- Tidies the place where a cord fitting comes out of a pool cleaner's ASA dome, and covers the gap there.
- Datum: a flat on the dome's crown, on the fitting's axis.
- A plastic neck, 27 mm across, rises through a 27.8 mm hole to 7.2 mm above the flat.
- The cord fitting, 26.6 mm across at its foot, is tightened down on the top of the neck. It must seat there and on nothing else.
- Four air vents, 2.5 mm across, lie at 36 mm radius and must stay open.
- No load but knocks; the cord's pull goes into the neck.
- Full sun, chlorinated water.
- 20,000 a year.

The cord fitting must seat on the neck alone. So the collar is 7.0 mm high, ends 0.2 mm below the neck's top, and has a hole wider than the fitting's foot.

It is a moulded ASA cap, the dome's own material, so it weathers alike and can be cemented down without screws through the crown. At 38 mm across it ends 19 mm from the axis, well inside the vents.

A solid ring 7 mm high would sink as it cools. I make it a shell, with a 2 mm skirt and a 1.6 mm top. The top's hole is 27.6 mm, which leaves 0.3 mm round the neck and centres the collar while the cement sets. Six inner ribs, 1.1 mm thick, back the top against knocks. The upper edge is rounded by 0.8 mm.

The part in CadQuery (millimetres):

```python
"""Cable collar. Cemented to the crown; it ends under the top of the neck, so that the gland doesn't bear on it."""

import math
import cadquery as cq

DRAFT = 0.7
CROWN_Z = 187.8
NECK_D = 27
GLAND_Z = 195
COLLAR_D = 38
COLLAR_T = 1.6


def tan(degrees):
    return math.tan(math.radians(degrees))


def web(points, t, draft=DRAFT):
    """A drafted rib with this outline in the xz plane, t thick at its lower edge."""
    xs, zs = zip(*points)
    low, high = min(zs) - 1, max(zs) + 1
    a, b = t / 2, t / 2 + (high - low) * tan(draft)
    wedge = (
        cq.Workplane("YZ")
        .workplane(offset=min(xs) - 1)
        .polyline([(-a, low), (a, low), (b, high), (-b, high)])
        .close()
        .extrude(max(xs) - min(xs) + 2)
    )
    return cq.Workplane("XZ").polyline(points).close().extrude(t + 9, both=True).intersect(wedge)


top, r, bore = GLAND_Z - CROWN_Z - 0.2, COLLAR_D / 2, NECK_D / 2 + 0.3
collar = (
    cq.Workplane("XZ")
    .polyline([(bore, top), (r - 0.15, top), (r, 0), (r - 2, 0), (r - 2.15, top - COLLAR_T), (bore, top - COLLAR_T)])
    .close()
    .revolve(360, (0, 0), (0, 1))
    .faces(">Z")
    .edges(cq.selectors.RadiusNthSelector(-1))
    .fillet(0.8)
)
rib = web([(bore + 0.2, 0), (r - 1, 0), (r - 1, top - 1), (bore + 0.1, top - 1)], 1.1)
for i in range(6):
    collar = collar.union(rib.rotate((0, 0, 0), (0, 0, 1), 60 * i))

result = collar
```
